A pool-cleaning robot is nearly weightless under water. It needs lift high in its tail, in the flooded space under the shell.

Coordinates in mm: x rearward from the robot's middle, y across, z up from the floor.

- Displace at least 0.25 litre, at depths to 3 m, in chlorinated or salt water.
- Hold on to two round posts at x 179, y ±124. They are 15.6 mm across at z 160 and narrow upward by 0.6° a side. No other fastening.
- Clear a charging coil 80 mm wide, centred on y 0, from x 191.5 rearward, its top at z 174.5.
- Stay behind a wall at x 148, under a deck at z 187, and above leads that reach z 150.
- Clear four screw heads, 5.5 mm across, that hang from the deck down to z 184.8, at x 153, y ±34 and ±56.
- The shell's inner face lies at x 204 on the centre line and x 194 at y 118; its flanks are beyond y ±150.
- 40,000 a year.

Closed-cell foam gives lift without a sealed cavity that could leak. Moulding it from beads forms the outline and both post holes in one step.

The body is a bar 284 mm wide and 24 mm high, from z 160 to z 184. That keeps the lift high and leaves 3 mm under the deck, and 0.8 mm under its four screw heads. It runs from x 150 back to x 198 at its deepest. In the middle the rear edge steps forward to x 189.5, 2 mm clear of the coil, and slanted sides lead out of this notch. About 11,500 mm² of mean plan area × 24 mm gives 0.28 litre.

The holes follow the posts' taper but are 0.6 mm smaller in diameter, so the foam grips when it is pushed down. If the grip should relax, the screw heads under the deck stop the float after 0.8 mm. Sides drafted 2° and 6 mm corners let it leave the mould.

The part in OpenSCAD (millimetres):

```openscad
// Rear float. Closed-cell foam, pushed over both rear posts.

$fn = 96;

SIDES = [-1, 1];
FINE_DRAFT = 0.6;
AXLE_Z = 65;
RIM_R = 59;
SHELL_POSTS = [[-180, 126], [179, 124]];
POST_D = 16.4;
POST_FOOT = AXLE_Z + RIM_R - 3.2;
POST_TOP = 188;
LUG_X = 191.5;
COIL = [80, 50, 12];

REAR_FLOAT_Z = [160, 184];
FLOAT_GRIP = 0.6;
FLOAT_DRAFT = 2;
FLOAT_CENTRE = [155, 0];  // sees every point of the outline
CORNER_R = 6;
CORNER_STEPS = 24;

// Outward normal of the edge from a to b, on a counterclockwise outline.
function normal(a, b) = [b.y - a.y, a.x - b.x] / norm(b - a);

// The arc that rounds corner p between its neighbours a and b, moved inward by inset.
function corner(a, p, b, radius, inset) =
    let (
        n1 = normal(a, p),
        n2 = normal(p, b),
        turn = atan2(n1.x * n2.y - n1.y * n2.x, n1 * n2),
        side = sign(turn),
        centre = p - side * radius * (n1 + n2) / (1 + n1 * n2),
        start = atan2(n1.y, n1.x)
    )
    [for (i = [0 : CORNER_STEPS])
        let (angle = start + turn * i / CORNER_STEPS)
        centre + (side * radius - inset) * [cos(angle), sin(angle)]];

// A counterclockwise outline with rounded corners, moved inward by inset.
function outline(points, radius, inset = 0) =
    let (n = len(points))
    [for (i = [0 : n - 1])
        each corner(points[(i + n - 1) % n], points[i], points[(i + 1) % n], radius, inset)];

// A round boss or core pin: d across at z0, narrowing toward z1.
module post(d, z0, z1, at = [0, 0], draft = FINE_DRAFT) {
    translate([at.x, at.y, z0])
        cylinder(h = z1 - z0, r1 = d / 2, r2 = d / 2 - (z1 - z0) * tan(draft));
}

// An outline at z0, drawn toward z1 and narrowing by the draft.
// The end faces fan out from centre.
module drawn(points, radius, z0, z1, draft, centre) {
    bottom = outline(points, radius);
    top = outline(points, radius, (z1 - z0) * tan(draft));
    n = len(bottom);
    polyhedron(
        points = concat(
            [for (p = bottom) [p.x, p.y, z0]],
            [for (p = top) [p.x, p.y, z1]],
            [[centre.x, centre.y, z0], [centre.x, centre.y, z1]]
        ),
        faces = [
            for (i = [0 : n - 1])
                let (j = (i + 1) % n)
                each [
                    [i, j, 2 * n],
                    [j + n, i + n, 2 * n + 1],
                    [i, i + n, j + n],
                    [i, j + n, j]
                ]
        ]
    );
}

x = SHELL_POSTS[1].x;
y = SHELL_POSTS[1].y;
half = [
    [LUG_X - 2, COIL[0] / 2 + 2],
    [x + 19, COIL[0] / 2 + 14],
    [x + 11, y + 18],
    [150, y + 18]
];
mirrored = [for (i = [len(half) - 1 : -1 : 0]) [half[i].x, -half[i].y]];

difference() {
    drawn(concat(half, mirrored), CORNER_R, REAR_FLOAT_Z[0], REAR_FLOAT_Z[1], FLOAT_DRAFT, FLOAT_CENTRE);
    for (side = SIDES)
        post(POST_D - FLOAT_GRIP, POST_FOOT, POST_TOP, [x, side * y]);
}
```
